- Job: hold the outer ring of a joint's output bearing in its housing.
- Datum: the housing's front face. The bearing (50 x 66 x 8) has its front face 4 mm below it.
- In front of the bearing the housing can be opened to 68 mm. Six M3 holes on a 74 mm circle stand outside that.
- A lip seal, 55 x 60 x 3, has to sit inside this part.
- A link is bolted flat on the housing's face, so nothing may stand above the datum.
- The output tilts the bearing with up to 75 N m, in both directions, with shocks.
- It must come out again for service.
- 500 a year.

Screws would need a flange, and between the 66 mm bearing and the M3 holes there is no room for one. So the ring is itself the screw: 68 mm outside with a fine 0.75 mm thread, turned from 7075.

The bore is 60 mm, which seats the seal and still covers 3 mm of the bearing ring all round. The ring is 3.7 mm thick and ends 0.3 mm under the housing's face, so the link never bears on it.

The tilting moment pulls on the thread with at most 4 x 75,000 / (π x 68²) = 21 N per mm of circumference. With half the thread's height in shear, that is about 11 MPa.

A hexagon or slots would cut into the seal's seat. Twelve blind 1.5 mm holes take a crown spanner instead, with a pin for each hole. They lie on a 31.8 mm radius, midway between bore and thread root, with about 1 mm of metal on either side. To keep the bearing seated against 21 N per mm, the ring has to clamp it with 21 x π x 68 = 4.5 kN. At a friction of 0.15 that takes about 48 N m, or 126 N on each of twelve pins. The two pins of a common pin spanner would get 750 N each and snap. The clamping pulls on the thread too: with the tilting load on top, it bears at most 42 N per mm, or about 23 MPa, which is still little for aluminium.

Shocks in both directions could work the ring loose, so three small drops of medium thread locker, spread round the thread, secure it. They still let go under the crown spanner.

CAD program (CadQuery, mm):

```python
"""Arm clamp ring."""

import cadquery as cq

CROSSED_WIDTH = 8
SPANNER_HOLE = 1.5
SPANNER_DEEP = 2.5
SPANNER_HOLES = 12
RING_SINK = 0.3  # the threaded rings lie under the front face

# Z is the unit's axis, 0 the housing's front face if its bearing is a slim one, and the output looks toward +Z.
crossed = ("RA5008", 50, 8)  # the output bearing: name, bore, width
nut_thick = 4

bearing_bore = crossed[1]
bearing_outside = bearing_bore + 2 * crossed[2]
z_front = crossed[2] - CROSSED_WIDTH
z_rings = z_front - RING_SINK
z_nut = z_front - nut_thick

result = (
    cq.Workplane("XY", origin=(0, 0, z_nut))
    .circle((bearing_outside + 2) / 2)
    .circle((bearing_outside - 6) / 2)
    .extrude(z_rings - z_nut)
    .copyWorkplane(cq.Workplane("XY", origin=(0, 0, z_front)))
    .polarArray(bearing_outside / 2 - 1.2, 0, 360, SPANNER_HOLES)
    .circle(SPANNER_HOLE / 2)
    .cutBlind(-SPANNER_DEEP)
)
```
